A transformer's core and coils, 3.9 t, are lifted by four lugs welded on top of two rolled steel channels, and this part carries a lug's pull from the channel's upper flange into its web. The channel is 10 mm thick throughout, with 210 mm between its flanges, which reach 75 mm beyond the web; the lug, 80 mm long and 20 mm thick, stands with its middle 54.5 mm out from the web's face, and other ribs leave 92 mm free along the channel below it. Any two lugs must carry the load, so one takes 3870 × 9.81/2 = 19 kN; the place is later filled with hot ester, and 600 are needed a year.

On its own the flange would be too weak. The lug pulls 54.5 mm out from the web, which makes 19 kN × 54.5 mm = 1.04 kN m. Even if 189 mm of flange shared it, the stress would be 1,040,000/(189 × 10²/6) = 330 MPa, above the steel's 235 MPa.

So a plate stands square to the web right under the lug and fills the channel from flange to flange, 210 mm high and 75 mm deep. Welded along the web, it takes the same moment on edge: 1,040,000/(10 × 210²/6) = 14 MPa. The tightest spot is where the 20 mm lug crosses its 10 mm thickness: 19,000/(20 × 10) = 95 MPa, still well under yield.

A plain rectangle would need only a piece of 75 × 10 mm flat bar sawn to length, but a rolled channel is rounded where web and flange meet, by 12 to 15 mm at this size. Square corners there would hold the plate off the web by as much, so both are cut off by 20 mm at 45°. The 170 mm left on the web still take the moment: 1,040,000/(10 × 170²/6) = 22 MPa. It stays bare, as the fluid protects it.

CAD program (OpenSCAD, mm):

```openscad
// Lug gusset. Stands between a clamp's flanges under a lifting lug, and leads its pull into the web.
// Drawn with its web edge on z = 0: y runs up the channel, and z out from the web.

$fn = 96;

clamp = [1380, 230, 85];
clamp_t = 10;
snipe = 20;  // off both corners at the web, to clear the channel's rounded root

// A flat piece on z = 0.
module plate(wide, high, thick) {
    translate([-wide / 2, -high / 2, 0])
        cube([wide, high, thick]);
}

difference() {
    plate(clamp_t, clamp[1] - 2 * clamp_t, clamp[2] - clamp_t);
    for (s = [-1, 1])
        translate([0, s * (clamp[1] / 2 - clamp_t), 0])
            rotate([45, 0, 0])
                cube([2 * clamp_t, snipe * sqrt(2), snipe * sqrt(2)], center = true);
}
```
